A guide frame rests on the two side rails of a pallet bed and has to come off with hand tools. One tie on each side, near the infeed end, keeps that end in place: 40 a year.

Take the top of the bed rail as height zero. The rail is 80 mm high and has two M8 threads in its outer face, 50 mm apart along the rail, at -40 mm. The frame's side tube stands on the rail, 100 mm high, with 4 mm walls. Both outer faces are flush.

The rail carries the frame's weight. The tie must resist a sideways knock of 750 N at the joint. Operators walk past on this side.

Because the two faces are flush, a flat plate can span the joint. It is laser cut from 6 mm S235, welded to the frame's tube and screwed to the rail, so two M8 screws free it.

The plate is 90 mm wide, which leaves 20 mm from each screw to the edge. It reaches 55 mm up the tube for the weld and ends 18 mm below the screws.

A sideways knock bends it over the 40 mm between joint and screws: 750 N x 40 mm = 30 Nm. Across the screw holes, on 72 x 6²/6 = 432 mm³, that is 69 MPa, under a third of yield, for one tie alone.

The screw holes are 9 mm to take up welding error. Corners are rounded to 6 mm, since people pass close by.

The model, in OpenSCAD:

```openscad
// Frame lug. x runs along the rail and y up; y = 0 is the line of the screws, 40 mm below the rail's top.

$fn = 96;

clear_m8 = 9;
frame_bolts = [-2440, -2490];
thickness = 6;
eps = 0.01;

module rectangle(x0, x1, y0, y1, radius) {
    translate([x0 + radius, y0 + radius])
        offset(r = radius)
            square([x1 - x0 - 2 * radius, y1 - y0 - 2 * radius]);
}

module holes(diameter, spots) {
    for (spot = spots)
        translate([spot[0], spot[1], -eps])
            cylinder(d = diameter, h = thickness + 2 * eps);
}

difference() {
    linear_extrude(thickness)
        rectangle(-45, 45, -18, 95, 6);
    holes(clear_m8, [for (y = frame_bolts) [y - (frame_bolts[0] + frame_bolts[1]) / 2, 0]]);
}
```
